A sweeper's litter drawer is held shut by a sprung plunger, and this part holds the plunger on the chassis.

Positions are from the plunger's vertical axis.
- A 40 mm square steel cross tube lies ahead of it, its rear face 20 mm away. The part joins the tube's flat underside.
- The plunger screws in from below with an M12 thread 11 mm long. Its pin stands 20 mm above its shoulder, and the tip must end 10 mm above the level of the tube's underside.
- The drawer's hook passes 4 mm above that level.
- The drawer's door closes to 36 mm behind the axis.
- The hook pulls the pin rearward with up to 350 N, 7 mm above the level of the underside.
- Road spray reaches it.
- 200 a year.

The pin's length sets the thickness. For its tip to stand 10 mm above the tube's underside, the plunger's shoulder must sit 10 mm below it, so a flat 10 mm plate laid against the underside does the job without a bend or a spacer. It also fills nearly all of the 11 mm thread.

The plate is laser-cut from S235, tapped M12, welded to the tube and powder coated with it. It is 32 mm wide and laps 28 mm under the tube, which gives the weld a long edge on each side. Behind the axis it runs on for 15 mm, well short of the door.

The pull acts 12 mm above the plate's middle: 350 N x 12 mm = 4.2 N m. On a 32 x 10 mm section that is 8 MPa, so the thickness comes from the plunger and not from strength.

The part in CadQuery (millimetres):

```python
"""Latch lug. The origin lies on the plunger's axis, in the plate's lower face; the tube's underside is at z = 10, and -y points ahead."""

import cadquery as cq

TUBE = (40, 40, 4)
RAIL_TOP = 330
LATCH = (90, 330, 280)

t = RAIL_TOP - TUBE[1] - LATCH[2]

plate = (
    cq.Workplane("XY")
    .center(0, (-48 + 15) / 2)
    .rect(32, 15 + 48)
    .extrude(t)
    .edges("|Z")
    .fillet(4)
    .faces("<Z")
    .workplane(origin=(0, 0, 0))
    .hole(12)
)

result = plate
```
